We need the top plate of a six-arm drone's frame; a second plate lies 41 mm below. Origin at the centre, x to the nose, positions as x/y in mm.

- Arm clamps beneath: 112 radius, at 30° and every 60°. Each has four M3 bolts, ±18 along and ±22 across the arm, two pegs, 3 across and 1 high, at 94 radius, ±9 across, and an M3 lock screw 0.9 anticlockwise of its line at 30°, then alternating. Each loads the plate in its plane with 240 N.
- Moulded hull beneath, corners ±220/±42, ±189/±83, ±120/±119, ±52/±126, ±40/±155. M3 inserts, each up to 0.4 out of place: ±80/±112, ±209/0, ±27/±145.
- M3 from above: battery trays (1.63 kg packs) ±62/±133 and ±62/±149, standing on ribs from ±62/±114.5 to ±62/±167.5; canopy ±80/±95 and ±192/0; bridge ±66/±33 and ±58/±45; sockets -128/±89.7 and -114/±89.7; fuses -185/±49.3 and -131/±34.8.

A 106 mm round board must lift out through the middle. Outdoor use; 150 a year.

The arms load the plate in its own plane, where thin sheet is enough: 240 N over a 54 mm wide strip, 1.2 mm thick and less its holes, is under 5 MPa. The batteries bend it more: half a pack, 8 N, stands on each side of a wing, 20 mm outside the hull's flat top. Over the 33 mm of sheet that carries it there, that is about 20 MPa for each g of a landing, so 7075-T6, which yields near 500 MPa, holds to over 20 g. I choose 7075 because its high yield helps so thin a sheet spring back after a hard landing.

It is laser cut, its edges are broken on the mill, and it is anodised. The outline follows the hull, 5 mm inside its edge, and grows two wings, 338 mm across, to take the tray screws and carry the trays' ribs to their ends. A notch between each wing's feet removes sheet that holds nothing.

One large opening lets the power board out. It is narrower toward the tail, where the fuses need sheet under them. The bridge closes the middle again.

Screws from above go into clinched nuts in 4.2 mm holes, so nobody has to hold a nut inside the hull. They must be the hardened kind, as 7075-T6 is too hard for ordinary clinch nuts. The lock screws' six are pressed in from above, because the clamps lie against the underside there; the others go in from beneath. Clamp bolts pass 3.4 mm holes. The hull's screws get 3.8 mm, which takes up the scatter of the inserts.

The part in CadQuery (millimetres):

```python
"""Upper plate."""

import math
import cadquery as cq

M3_CLEAR = 3.4
CLINCH_HOLE = {3: 4.2, 4: 5.4}
ARM_Z = 390
ARM_ANGLES = [30 + 60 * k for k in range(6)]
CANT = 3  # neighbouring motors lean opposite ways about their arms, which strengthens yaw
ARM_D = 35
ARM_WALL = 0.8
CLAMP_R = 112
CLAMP_H = 20.5
CLAMP_BOLTS = [(sx * 18, sy * 22) for sx in (1, -1) for sy in (1, -1)]
CLAMP_PEGS = [(-18, 9), (-18, -9)]
PEG_D = 3
PLATE_T = 1.2
DECK_Z = ARM_Z + CLAMP_H
DECK_TOP = DECK_Z + PLATE_T
HULL_PLAN = [(220, 42, 45), (189, 83, 60), (120, 119, 60), (52, 126, 20), (40, 155, 14)]  # x, y, radius of one quarter
WINGS, WING_NOTCH = (140, 338), (104, 34)  # of the upper plate, under the batteries
HULL_CHINE = 5
SEAM_SCREW = (27, 145)
HULL_CLEAR = 3.8  # the plates' holes for the hull screws take up 0.8 either way between a moulded shell's inserts
FORM_WALL = 1.2
FORM_DRAFT = 3
GASKET_T = 5
GASKET_SQUEEZE = 1.6
CANOPY_Z = DECK_TOP + GASKET_T - GASKET_SQUEEZE
ROOF_HALF = (107, 104)
DOME_FACET = 201
HULL_SCREW_OUT = 8
FOOT_HOLE = 8
CANOPY_FOOT_X = 80
CANOPY_FEET = [(s * CANOPY_FOOT_X, side * ROOF_HALF[1], side * 90) for side in (1, -1) for s in (1, -1)] + [(DOME_FACET, 0, 0), (-DOME_FACET, 0, 180)]  # x, y, outward
SOCKET_AT = (-121, 101, 437)
SOCKET_SETBACK = 19
STAND_T = 2
STAND_SCREWS = [(9.5, 7), (9.5, -7)]
BATTERY_Y = 141
TRAY_FEET = [(sx * 62, sy * 8) for sx in (1, -1) for sy in (1, -1)]
MODULES = {  # body length, width, height; distance of its two screws from the middle
    "Speed controller": (50, 24, 11, 30), "Radio": (46, 34, 14, 28), "Regulator": (44, 30, 13, 27), "Receiver": (40, 24, 10, 25),
    "Companion computer": (90, 60, 24, 50), "Payload computer": (96, 64, 22, 53), "Rangefinder": (26, 30, 18, 18), "Flow camera": (24, 26, 5, 17),
    "Pack fuse": (48, 22, 20, 28),
}
FUSE_AT = (-158, 42)
FUSE_TURN = 165


def polar(r, degrees):
    return r * math.cos(math.radians(degrees)), r * math.sin(math.radians(degrees))


def turned(point, degrees):
    c, s = polar(1, degrees)
    return point[0] * c - point[1] * s, point[0] * s + point[1] * c


def corners(x, y):
    return [(x, y), (-x, y), (-x, -y), (x, -y)]


def mirrored(quarter, rear=None):
    """A whole outline, anticlockwise, from its quarter in +x, +y, and the rear one if that differs."""
    half = quarter + [(-x, y, r) for x, y, r in (rear or quarter)[::-1]]
    return half + [(x, -y, r) for x, y, r in half[::-1]]


def outline(points):
    """A pending wire through corners (x, y, radius)."""
    wire = cq.Wire.makePolygon([cq.Vector(x, y, 0) for x, y, _ in points], close=True)
    for x, y, radius in points:
        corner = min(wire.Vertices(), key=lambda v: math.dist((v.X, v.Y), (x, y)))
        wire = wire.fillet2D(radius, [corner])
    return cq.Workplane(obj=wire).toPending()


def bolts_of(angle):
    """The four bolts of the root clamp of one arm; the outer two first."""
    return [turned((CLAMP_R + x, y), angle) for x, y in CLAMP_BOLTS]


def lugs_of(module, place):
    reach = MODULES[module][3]
    return [place * cq.Location((s * reach, 0, 0)) for s in (1, -1)]


LEG_BOLTS = bolts_of(90) + bolts_of(270)
POST_BOLTS = corners(*bolts_of(30)[2])
CLAMP_NUTS = [p for a in (30, 150, 210, 330) for p in bolts_of(a) if min(math.dist(p, q) for q in POST_BOLTS) > 1]
FORM_LEAN = math.tan(math.radians(FORM_DRAFT))
HEEL_IN = FORM_WALL - (GASKET_T - GASKET_SQUEEZE) * FORM_LEAN  # from a cover's rim to the heel of its foot
HULL_SCREWS, CANOPY_SCREWS = (
    [(x + polar(out, a)[0], y + polar(out, a)[1]) for x, y, a in CANOPY_FEET] for out in (HULL_SCREW_OUT, -HEEL_IN - FOOT_HOLE))
HULL_SCREWS += corners(*SEAM_SCREW)
TRAY_SCREWS = [(x, s * BATTERY_Y + y) for s in (1, -1) for x, y in TRAY_FEET]
BRIDGE_SCREWS = corners(66, 33) + corners(58, 45)
CANTS = [CANT if k % 2 else -CANT for k in range(6)]
LOCK_SCREWS = [turned((CLAMP_R, -polar((ARM_D - ARM_WALL) / 2, cant)[1]), a) for a, cant in zip(ARM_ANGLES, CANTS)]
PEG_HOLES = [turned((CLAMP_R + x, y), a) for a in ARM_ANGLES for x, y in CLAMP_PEGS]
PLUG_HOLES = [
    cq.Location((SOCKET_AT[0], s * SOCKET_AT[1], CANOPY_Z), (1, 0, 0), s * FORM_DRAFT)
    * cq.Location((0, 0, SOCKET_AT[2] - CANOPY_Z), (1, 0, 0), -s * 90)
    for s in (1, -1)
]  # z outward
SOCKETS = [place * cq.Location((0, 0, -SOCKET_SETBACK)) for place in PLUG_HOLES]
STAND_BACK = cq.Vector(*(SOCKETS[0] * cq.Location((0, 0, -STAND_T))).toTuple()[0])
STAND_RISE = (STAND_BACK.z - DECK_TOP) / math.cos(math.radians(FORM_DRAFT))
STANDS = [
    cq.Location((STAND_BACK.x, s * (STAND_BACK.y + polar(STAND_RISE, FORM_DRAFT)[1]), DECK_TOP), (0, 0, 1), s * 90)
    for s in (1, -1)
]
STAND_HOLES = [(stand * cq.Location((x, y, 0))).toTuple()[0][:2] for stand in STANDS for x, y in STAND_SCREWS]
FUSES = [cq.Location((FUSE_AT[0], s * FUSE_AT[1], DECK_TOP), (0, 0, 1), s * FUSE_TURN) for s in (1, -1)]
ON_DECK = {"Pack fuse": FUSES}  # beside the sockets, so that the unfused leads pass no edge


def lug_holes(group):
    return [lug.toTuple()[0][:2] for module, places in group.items() for place in places for lug in lugs_of(module, place)]


DECK_OPENING = [(184, 8, 20), (190, 52, 8), (132, 80, 8), (134, 32, 10), (104, 17, 12), (72, 28, 20), (56, 23, 3), (44, 44, 3), (56, 50, 12), (60, 86, 10)]  # one quarter; the power board lifts out through it
TAIL_OPENING = [(184, 24, 8), (128, 24, 20)] + DECK_OPENING[4:]  # narrower behind, where the fuses stand

wings = (
    cq.Workplane("XY")
    .box(*WINGS, PLATE_T, centered=(True, True, False))
    .edges("|Z").fillet(10)
)
notches = (
    cq.Workplane("XY")
    .pushPoints([(0, WINGS[1] / 2), (0, -WINGS[1] / 2)])
    .box(*WING_NOTCH, PLATE_T, centered=(True, True, False))
    .edges("|Z").fillet(12)
)
opening = outline(mirrored(DECK_OPENING, TAIL_OPENING)).extrude(PLATE_T)

plate = (
    outline(mirrored(HULL_PLAN))
    .offset2D(-HULL_CHINE)
    .extrude(PLATE_T)
    .union(wings)
    .edges("|Z")
    .filter(lambda e: abs(abs(e.Center().x) - WINGS[0] / 2) < 0.01 and abs(e.Center().y) < BATTERY_Y)
    .fillet(6)
    .cut(notches)
    .cut(opening)
)

for points, diameter in (
    (PEG_HOLES, PEG_D + 0.2),
    (TRAY_SCREWS + BRIDGE_SCREWS + CANOPY_SCREWS + LOCK_SCREWS + STAND_HOLES + lug_holes(ON_DECK), CLINCH_HOLE[3]),
    (LEG_BOLTS + POST_BOLTS + CLAMP_NUTS, M3_CLEAR),
    (HULL_SCREWS, HULL_CLEAR),
):
    plate = plate.cut(cq.Workplane("XY").pushPoints(points).circle(diameter / 2).extrude(PLATE_T))

result = plate
```
